This is the main upper plate of an ice-landing quadcopter. Three are needed a year. Datum: the centre between the rotors, nose toward −y, sizes in mm.

- Four 8 mm thick arms lie under it on the diagonals. M3 bolts at (±23.3, ±33.2), (±33.2, ±23.3) and (±15.25, ±15.25) position them; the front propellers pass the canopy by only about 5.
- Each arm can bring 22 N m at its outer bolts for an instant at landing. A second plate below the arms shares it.
- Covers stand on top: half width 4 at y = −211, 26 at −165, 41 from −70 to 30, 33 at 120, 9 at 166.
- M3 screws for covers: (±32, −100), (±8, −190), (±28, 112), (±17, 144). Antenna bridge: (±51.5, ±17). Nose bracket: (±8, −133). Circuit board: (±19, −119), (±19, −65). Tray posts: (±35, ±62).
- Grommets for a 2 mm panel: 20 holes at (0, ±48); 12 holes at (±30, −80), (0, −160).
- Meltwater is normal.

Nearly everything on the aircraft meets this plate, so its job is to hold positions and share the arms' moment with the plate below. A flat sheet does both. I rout it from 2 mm phenolic laminate, which is light, takes water well enough and suits the standard grommets without any step.

The holes come in two fits. Those for the arms are 3.1 mm, because play there would move the front propellers toward the canopy. All other M3 holes are 3.4 mm, so that printed covers with some scatter still go on.

The outline follows the covers just outside their walls, which gives them a full seat. It widens to 114 mm across the middle, where the bridge's feet stand outside the covers. Overall it is 380 mm long. The inner corners have a 3 mm radius, so a 3 mm cutter makes the outline and every hole in one setting.

CAD program (OpenSCAD, mm):

```openscad
// Deck.

$fn = 96;

CORNERS = [315, 225, 135, 45];  // front left, front right, rear right, rear left
M3_CLEAR = 3.4;
M3_CLOSE = 3.1;  // locates the arms, so that the front propellers keep clear of the canopy
ARM_BOLT_R = 40;
ARM_BOLT_APART = 14;
PLATE_T = 2;
STACK_PITCH = 30.5;  // standard flight stack, M3
DECK_HALF = [
    [6, -212, 5], [19, -188, 60], [36, -135, 90], [42, -103, 90],
    [42, -26, 3], [57, -24, 3], [57, 24, 3], [42, 26, 3],
    [41, 92, 90], [33, 126, 90], [22, 157, 20], [12, 168, 10]
];
LARGE_GROMMET = 20;
SMALL_GROMMET = 12;
POWER_HOLES = [[0, -48], [0, 48]];
LEAD_HOLES = [[-30, -80], [30, -80], [0, -160]];
CANOPY_SCREWS = [for (p = [[32, -100], [8, -190]], s = [-1, 1]) [s * p.x, p.y]];
REAR_SCREWS = [for (p = [[28, 112], [17, 144]], s = [-1, 1]) [s * p.x, p.y]];
BRIDGE_SCREWS = [for (x = [-51.5, 51.5], y = [-17, 17]) [x, y]];
POST_AT = [35, 62];
POSTS = [for (i = [-1, 1], j = [-1, 1]) [i * POST_AT.x, j * POST_AT.y]];
BRACKET_SCREWS = [[-8, -133], [8, -133]];
CLAMP_BOARD_Y = -92;
CLAMP_BOARD_HOLES = [38, 54];
ARC_STEPS = 16;
eps = 0.01;

function polar(r, angle) = r * [cos(angle), sin(angle)];

function turned(point, angle) =
    let (c = cos(angle), s = sin(angle))
    [point.x * c - point.y * s, point.x * s + point.y * c];

function both_sides(half) = concat(
    half,
    [for (i = [len(half) - 1 : -1 : 0]) [-half[i][0], half[i][1], half[i][2]]]
);

function unit(v) = v / norm(v);

// The arc that rounds corner p between its neighbours a and b.
function corner_arc(a, p, b, r) =
    let (
        u = unit(a - p),
        v = unit(b - p),
        half_angle = acos(u * v) / 2,
        centre = p + unit(u + v) * r / sin(half_angle),
        start = p + u * r / tan(half_angle) - centre,
        from = atan2(start.y, start.x),
        sweep = sign(cross(v, u)) * (180 - 2 * half_angle)
    )
    [for (i = [0 : ARC_STEPS]) centre + polar(r, from + sweep * i / ARC_STEPS)];

// A polygon; the third number rounds each corner.
module outline(points) {
    n = len(points);
    xy = [for (p = points) [p[0], p[1]]];
    polygon([
        for (i = [0 : n - 1])
            each corner_arc(xy[(i + n - 1) % n], xy[i], xy[(i + 1) % n], points[i][2])
    ]);
}

ARM_BOLTS = [for (s = [-1, 1]) [ARM_BOLT_R, s * ARM_BOLT_APART / 2]];
STACK_R = STACK_PITCH / sqrt(2);
STACK_HOLES = [for (c = CORNERS) polar(STACK_R, c)];
FRAME_BOLTS = [for (c = CORNERS, p = ARM_BOLTS) turned(p, c)];
CLAMP_BOARD_SCREWS = [
    for (i = [-1, 1], j = [-1, 1])
        [i * CLAMP_BOARD_HOLES.x / 2, CLAMP_BOARD_Y + j * CLAMP_BOARD_HOLES.y / 2]
];

module holes(points, d) {
    for (p = points)
        translate([p.x, p.y, -eps])
            cylinder(d = d, h = PLATE_T + 2 * eps);
}

module deck() {
    difference() {
        linear_extrude(PLATE_T)
            outline(both_sides(DECK_HALF));
        holes(concat(STACK_HOLES, FRAME_BOLTS), M3_CLOSE);
        holes(concat(CANOPY_SCREWS, REAR_SCREWS, BRIDGE_SCREWS, BRACKET_SCREWS, CLAMP_BOARD_SCREWS, POSTS), M3_CLEAR);
        holes(POWER_HOLES, LARGE_GROMMET);
        holes(LEAD_HOLES, SMALL_GROMMET);
    }
}

deck();
```
